Please design the end stop for a vertical slide; each machine has one at the bottom and one at the top, 400 a year in all. It mounts on the front face of an aluminium profile, 30 wide. That face is the datum. Down its middle runs a T-slot, 8.2 open, with lips 2 thick.

The slide's arm is 8 thick and travels between 2.9 and 10.9 mm from the face. A belt, 15 wide, runs just outside it along the middle of the face, its back at 10.9. At the top stop it turns round a pulley whose flanges come to 10 from the face, so everything must stay below 10. A rubber pad, 10 thick, will be glued to the side that the arm meets.

If the controls fail, 7 kg arrive at 600 mm/s with the motor still pushing 400 N. Allow for about 1,500 N on the pad. Fitters set the stop's height on the machine.

Height is the tight dimension. The block is 8 thick, so it meets the arm over 5.1 mm and stays 2.9 clear of the belt and 2 clear of the pulley's flanges. Screw heads must not stand out, so two M5 cap screws sit in counterbores 5 deep, flush with the top, over 3 mm of metal.

They pull on nuts in the T-slot, which leaves the height free to set. The belt, and at the top its pulley, cover the screws, so the height is set before these go on, or with them let out of the way. Friction then has to hold the 1,500 N. Two screws at about 4 kN each, with a coefficient of 0.15, hold 1,200 N at the block's face, and the nuts as much again under the lips once the screws' play is taken up. So a crash may shift the block by up to 0.5 mm. One screw would hold only 1,200 N in all, and the block could also turn.

It is milled from 6061-T6 plate, 26 x 40, with the screws 20 apart. The end face, 8 high, gives the pad its seat. Corners are rounded to 1 and the block is anodised.

The part in CadQuery (millimetres):

```python
"""Stop block."""

import cadquery as cq

BOTH = (-1, 1)
CLEARANCE = {3: 3.4, 4: 4.5, 5: 5.5, 6: 6.6, 8: 9}
CAP_HEAD = {3: (5.5, 2.5), 4: (7, 3), 5: (8.5, 4), 6: (10, 5), 8: (13, 6)}  # ISO 4762: head, key
STOP_BLOCK = (26, 40, 8)
STOP_PITCH = 20
STOP_GRIP = 3
STOP_HOLES = [(0, s * STOP_PITCH / 2) for s in BOTH]

w, length, t = STOP_BLOCK
p = (  # ends the lift's stroke
    cq.Workplane("XY")
    .box(w, length, t, centered=(True, True, False))
    .edges("|Z")
    .fillet(1)
    .faces(">Z")
    .workplane(origin=(0, 0, t))
    .pushPoints(STOP_HOLES)
    .cboreHole(CLEARANCE[5], CAP_HEAD[5][0] + 1, t - STOP_GRIP)
)

result = p
```
